The two front legs of a shopping trolley need something low down that stops them spreading when the wheels are forced apart. You design that piece.

Each leg is flat oval steel tube, 36 mm deep and 18 mm wide. It rises backward from its foot plate at 48° to the floor, and the two legs splay apart toward the rear by 8° each. The piece is welded to their undersides. Take the top of the foot plates as datum: the joint should start about 20 mm above it, where the legs' middles are 309 mm apart. Nothing may hang below the datum, since the castors turn there.

A side force at the wheels works out at a pull of 350 N along the piece. It gets wet and is knocked by shoes. We build 50,000 trolleys a year, with one in each.

A straight bar cut to length would meet each sloping leg at a single point, which makes a short weld. I turn both ends of the rod up instead, so that they lie along the undersides of the legs. Each end keeps about 27 mm of straight rod for the weld.

The rod is 8 mm S355. The 350 N pull gives 350 / 50 = 7 MPa, so tension does not size it. Bending is the greater stress: the pull acts 11 mm from where the straight ends start, and with a section modulus of 50 mm³ that gives 350 × 11 / 50 = 77 MPa, still far below the steel's yield of 355 MPa. The bends have a 12 mm centre radius, one and a half diameters. They follow the legs' slope and splay, yet the whole piece lies in one plane and comes off a CNC wire bender in one go.

The cross run's middle lies 19 mm above the foot plates, which leaves 15 mm under the rod. The ends are chamfered by 0.5 mm, and the tie is zinc plated with the legs after welding.

CAD program (CadQuery, mm):

```python
"""Front tie, drawn flat. The origin is the corner of the bend at the left leg, not the top of the foot plates; x runs up that leg, and y toward the other leg."""

from math import cos, pi, radians, tan
import cadquery as cq

FLOOR_Z = 628
FLOOR_RISE = 4.5
MESH_D = 4
END_CHAMFER = 0.5
SET_DOWN = 0.04  # overlap drawn where the basket's wires cross; real welds sink about 0.5
LEG_DEEP = 36
REAR_FOOT, FRONT_FOOT, KNEES_X = (-283, 261), (518, 148), (-110, 134)
FOOT_T = 4
NUT_HIGH = 8.75
TIE_D, TIE_UP, TIE_END = 8, 45, 38
BEARER_D = 12
CASTOR_H = 155


def slope(angle):
    return tan(radians(angle))


def other_side(p):
    return cq.Vector(p.x, -p.y, p.z)


def across(half):
    """Corners of a symmetric wire, from those of its left half."""
    return [*half, *map(other_side, half[::-1])]


LONG_LEVEL = SET_DOWN - MESH_D  # layers under the basket's floor: its long wires, the bearer across the legs, the legs
BEARER_LEVEL = LONG_LEVEL - (MESH_D + BEARER_D) / 2
LEG_LEVEL = BEARER_LEVEL - (BEARER_D + LEG_DEEP) / 2


def on_floor(x, y, up=0):
    return cq.Vector(x, y, FLOOR_Z + x * slope(FLOOR_RISE) + up / cos(radians(FLOOR_RISE)))


FOOT_TOP = CASTOR_H + NUT_HIGH + FOOT_T
LEG_RUN = cq.Vector(*FRONT_FOOT) - cq.Vector(*REAR_FOOT)
LEG_PLACE = cq.Plane(
    origin=(*REAR_FOOT, FOOT_TOP),
    xDir=(LEG_RUN.x, LEG_RUN.y, 0),
    normal=(LEG_RUN.y, -LEG_RUN.x, 0),
)
FRONT_KNEE = cq.Vector(
    (KNEES_X[1] - REAR_FOOT[0]) * LEG_RUN.Length / LEG_RUN.x,
    on_floor(KNEES_X[1], 0, LEG_LEVEL).z - FOOT_TOP,
)
LEG_SLOPE = (FRONT_KNEE - cq.Vector(LEG_RUN.Length, 0)).normalized()  # up from the front foot
TIE_CORNER = (
    cq.Vector(LEG_RUN.Length, 0)
    + LEG_SLOPE * TIE_UP
    + cq.Vector(-LEG_SLOPE.y, LEG_SLOPE.x) * ((LEG_DEEP + TIE_D) / 2 + 0.05)
)
TIE = across([LEG_PLACE.toWorldCoords(TIE_CORNER + LEG_SLOPE * up) for up in (TIE_END, 0)])

# the tie is bent in one plane: its corners about the first bend
end, bend = TIE[0] - TIE[1], TIE[2] - TIE[1]
flat = cq.Plane(origin=TIE[1], xDir=end, normal=end.cross(bend))
corners = [flat.toLocalCoords(p) for p in TIE]

# straights and tangent arcs through the corners
reach = 1.5 * TIE_D * tan((pi - end.getAngle(bend)) / 2)
p0, p1, p2, p3 = corners
middle = (p2 - p1).normalized()
a, b = p1 + (p0 - p1).normalized() * reach, p1 + middle * reach
c, d = p2 - middle * reach, p2 + (p3 - p2).normalized() * reach
path = (
    cq.Workplane("XY")
    .moveTo(p0.x, p0.y)
    .lineTo(a.x, a.y)
    .tangentArcPoint((b.x, b.y), relative=False)
    .lineTo(c.x, c.y)
    .tangentArcPoint((d.x, d.y), relative=False)
    .lineTo(p3.x, p3.y)
    .wire()
)

result = (
    cq.Workplane("ZY", origin=(TIE_END, 0, 0))
    .circle(TIE_D / 2)
    .sweep(path)
    .faces("%PLANE")
    .edges()
    .chamfer(END_CHAMFER)
)
```
